Fixed post for the magnetic upper bearing of a pump rotor. Depths run down from the underside of the hub it hangs from.

- Hub: 10 mm bore, 2.7 high, then M9 x 0.75 up to 6 above zero. The post goes in from below.
- Magnet rings: 14 bore, 18 outside, 9 long, top at 9, sliding 0.4 mm each way. A 14.5 x 17.5 wave spring beneath them, 2.5 high, pushes up with 60 N.
- An M13 x 0.5 nut above holds them down, and must stop at 9.4.
- Backup bearing 5 x 11 x 5, from 16.5 to 21.5, with a snap ring under it. It catches the shaft in a knock.
- Spinning round it: magnets of 19 mm bore, then a 20 mm recess with its floor at 24.5.

A test plunger just under 6 mm must reach the shaft from above. Dry high vacuum; no lubricant. 4,000 a year.

Dry stainless threads gall in vacuum, and magnetic steel would disturb the rings. So the post is 304L, turned from both ends, with a flash of silver.

The magnets slide on a 13.96 mm stem. Where the stem meets the M13 thread, at 9.4 below the hub, its shoulder is the nut's lower stop. An 18 mm foot carries the spring from 20.5 down and ends at 23.5, 1 mm off the recess's floor. A 15 mm hexagon on the foot takes a socket wrench from below.

The backup bearing has an 11.02 mm seat inside the stem, which leaves a wall of 1.47 mm. A groove under it holds the snap ring.

The thread only pulls the post up. A 9.98 mm pilot, 1.5 mm long, centres it in the hub. Pilot, stem and bearing seat are ground in line, since they set the rotor's axis. A 6 mm hole with a funnel guides the plunger.

CAD program (FreeCAD, mm):

```python
"""Magnet post. Z runs up, and the underside of the hub is at z = 47, so a depth in the brief is 47 - z."""

import math

import FreeCAD as App
import Part
from FreeCAD import Vector

EDGE = 0.3
SPIDER_Z = 47
SPIDER_T = 8
POST_D = 14
POST_THREAD = 13
PROBE_D = 6
POST_Z = 23.5
POST_AF = 15
POST_HEX = 2.2
STUB_D = 9
PILOT_D = 10
PILOT_H = 1.5
FUNNEL_D = 13
ADJUSTER_Z = 38
ADJUST = 0.4  # travel of the inner magnets each way
MAGNET_H = 9
MAGNET_D = 18
WAVE_H = 2.5
MAGNET_Z = ADJUSTER_Z - MAGNET_H
BACKUP = (5, 11, 5)
BACKUP_Z = 25.5
CLIP = (9, 11.6, 0.8)
CLIP_GROOVE = 0.9


def turned(*profiles):
    """A solid of revolution about Z through (radius, z) points."""
    points = [Vector(r, 0, z) for profile in profiles for r, z in profile]
    face = Part.Face(Part.makePolygon(points + points[:1]))
    return face.revolve(Vector(0, 0, 0), Vector(0, 0, 1), 360)


SPIDER_TOP = SPIDER_Z + SPIDER_T
POST_TOP = SPIDER_TOP - (FUNNEL_D - STUB_D) / 2
FOOT_Z, STOP_Z, STEM_R, PILOT_R, BACKUP_R = MAGNET_Z - WAVE_H, ADJUSTER_Z - ADJUST, POST_D / 2 - 0.02, PILOT_D / 2 - 0.01, BACKUP[1] / 2 + 0.01
POST_OUT = [(STUB_D / 2 - 0.4, POST_TOP), (STUB_D / 2, POST_TOP - 0.4), (STUB_D / 2, SPIDER_Z + PILOT_H), (PILOT_R, SPIDER_Z + PILOT_H), (PILOT_R, SPIDER_Z),
            (POST_THREAD / 2 - EDGE, SPIDER_Z), (POST_THREAD / 2, SPIDER_Z - EDGE), (POST_THREAD / 2, STOP_Z), (STEM_R, STOP_Z), (STEM_R, FOOT_Z),
            (MAGNET_D / 2, FOOT_Z), (MAGNET_D / 2, POST_Z)]
POST_FUNNEL = [(PROBE_D / 2 + 0.7, POST_TOP), (PROBE_D / 2, POST_TOP - 1)]
POST_SEAT = [(PROBE_D / 2, BACKUP_Z + BACKUP[2] + 0.5), (BACKUP[1] / 2 - 1, BACKUP_Z + BACKUP[2] + 0.5), (BACKUP[1] / 2 - 1, BACKUP_Z + BACKUP[2]),
             (BACKUP_R, BACKUP_Z + BACKUP[2]), (BACKUP_R, POST_Z)]

post = turned(POST_OUT, (POST_FUNNEL + POST_SEAT)[::-1])
groove = Part.makeCylinder(CLIP[1] / 2, CLIP_GROOVE, Vector(0, 0, BACKUP_Z - CLIP_GROOVE))

corner_r = POST_AF / 2 / math.cos(math.pi / 6)
corners = [Vector(corner_r * math.cos(i * math.pi / 3), corner_r * math.sin(i * math.pi / 3), POST_Z) for i in range(6)]
hexagon = Part.Face(Part.makePolygon(corners + corners[:1])).extrude(Vector(0, 0, POST_HEX))
around_hex = Part.makeCylinder(MAGNET_D, POST_HEX, Vector(0, 0, POST_Z)).cut(hexagon)

result = post.cut(groove).cut(around_hex)
Part.show(result)
```
